The propeller of a small glow engine is clamped against this part, which turns with the shaft. Distances are forward from the shaft's shoulder; millimetres.

- Shaft: 6.6 square with 1 mm corner radii, ending at 6.8; then a 1/4 in thread to 25.3.
- Against the shoulder, which is 9.475 across, lies a hard steel spacer, 13 diameter and 1.2 thick, with a square hole.
- The engine's nose ends 0.7 behind the shoulder, and the shaft can move back by 0.4.
- Propeller: 1/4 in hole, hub up to 10 thick, wood or nylon; then a 2.5 washer, 19 diameter, and a 4 nut. All must fit on the thread.
- Nut load 5.5 kN. Mean torque up to 0.2 N·m, with peaks of about 2.2 N·m at each firing.
- 20,000 a year.

Ribs, flare and pocket come straight out of a die, so this is an A380 casting. Only the square hole is cut, drilled and then broached right through at 6.7 mm.

The spacer sits 1 mm deep in a 13.4 mm pocket. Spreading at 45° through it, the nut's 5.5 kN falls on about 67 mm², or 82 MPa, against a yield near 160.

The body is 7.4 mm long, which puts its front face 7.6 mm from the shoulder. The shaft's square ends before that, so it cannot catch in the propeller's hole. The tips of the ribs reach 8.3 mm, and a 10 mm hub, washer and nut still leave 0.5 mm of shaft.

Eight ribs, 0.7 mm high, bite into the hub so that torque does not depend on friction alone. The face flares to 22.2 mm to back the whole washer.

The model, in FreeCAD:

```python
"""Prop driver. z = 0 is its rear face, 0.2 in front of the shaft's shoulder; z points forward, to the propeller."""

import math
import FreeCAD as App
import Part
from FreeCAD import Vector

DRAFT = 1.5
DRIVE_SQUARE = 6.7
DRIVE_R = 1
SPACER_POCKET_D = 13.4
SPACER_SUNK = 1
HUB_D, HUB_L, DRIVER_D, RIM_AT, DRIVER_L, FLARE_R = 17.2, 2.2, 22.2, 5.2, 7.4, 3.6
RIBS, RIB_H, RIB_W, RIB_SPAN, FIRST_RIB = 8, 0.7, 1.8, (6, 10.6), 35

ORIGIN = Vector(0, 0, 0)
Z_AXIS = Vector(0, 0, 1)


def lean(depth, angle=DRAFT):
    return depth * math.tan(math.radians(angle))


def make_rib():
    """One rib along +X, with sloping sides and round ends."""
    foot, crest = RIB_W / 2, RIB_W / 2 - lean(RIB_H, 30)
    start, end = RIB_SPAN[0] + foot, RIB_SPAN[1] - foot
    top = DRIVER_L + RIB_H
    section = Part.makePolygon([
        Vector(start, -foot, DRIVER_L),
        Vector(start, foot, DRIVER_L),
        Vector(start, crest, top),
        Vector(start, -crest, top),
        Vector(start, -foot, DRIVER_L),
    ])
    middle = Part.Face(section).extrude(Vector(end - start, 0, 0))
    half_cone = Part.makeCone(foot, crest, RIB_H, ORIGIN, Z_AXIS, 180)
    inner = half_cone.rotated(ORIGIN, Z_AXIS, 90).translated(Vector(start, 0, DRIVER_L))
    outer = half_cone.rotated(ORIGIN, Z_AXIS, -90).translated(Vector(end, 0, DRIVER_L))
    return middle.multiFuse([inner, outer]).removeSplitter()


def driver_body():
    """The driver as it is cast, without its hole; the ribs bite into the propeller."""
    hub, rim = Vector(HUB_D / 2 + lean(HUB_L), 0, HUB_L), Vector(DRIVER_D / 2, 0, RIM_AT)
    chord = rim - hub
    sagitta = FLARE_R - math.sqrt(FLARE_R**2 - (chord.Length / 2) ** 2)
    flare_mid = (hub + rim) * 0.5 + Vector(-chord.z, 0, chord.x) * (sagitta / chord.Length)
    flare = Part.Arc(hub, flare_mid, rim).toShape()

    rear = Vector(HUB_D / 2, 0, 0)
    front = Vector(DRIVER_D / 2 - lean(DRIVER_L - RIM_AT, 3), 0, DRIVER_L)
    front_centre = Vector(0, 0, DRIVER_L)
    profile = Part.Wire([
        Part.makeLine(ORIGIN, rear),
        Part.makeLine(rear, hub),
        flare,
        Part.makeLine(rim, front),
        Part.makeLine(front, front_centre),
        Part.makeLine(front_centre, ORIGIN),
    ])
    driver = Part.Face(profile).revolve(ORIGIN, Z_AXIS, 360)
    end_circles = [
        edge for edge in driver.Edges
        if len(edge.Vertexes) == 1 and round(edge.Vertexes[0].Z, 6) in (0, DRIVER_L)
    ]
    driver = driver.makeFillet(0.3, end_circles)

    rib = make_rib()
    ribs = [rib.rotated(ORIGIN, Z_AXIS, FIRST_RIB + i * 360 / RIBS) for i in range(RIBS)]
    pocket = Part.makeCone(
        SPACER_POCKET_D / 2 + lean(SPACER_SUNK, 10), SPACER_POCKET_D / 2, SPACER_SUNK
    )
    return driver.multiFuse(ribs).cut(pocket)


drive_hole = Part.makeBox(
    DRIVE_SQUARE, DRIVE_SQUARE, DRIVER_L, Vector(-DRIVE_SQUARE / 2, -DRIVE_SQUARE / 2, 0)
)
upright_edges = [edge for edge in drive_hole.Edges if edge.BoundBox.ZLength > DRIVER_L / 2]
drive_hole = drive_hole.makeFillet(DRIVE_R, upright_edges)

result = driver_body().cut(drive_hole)
Part.show(result)
```
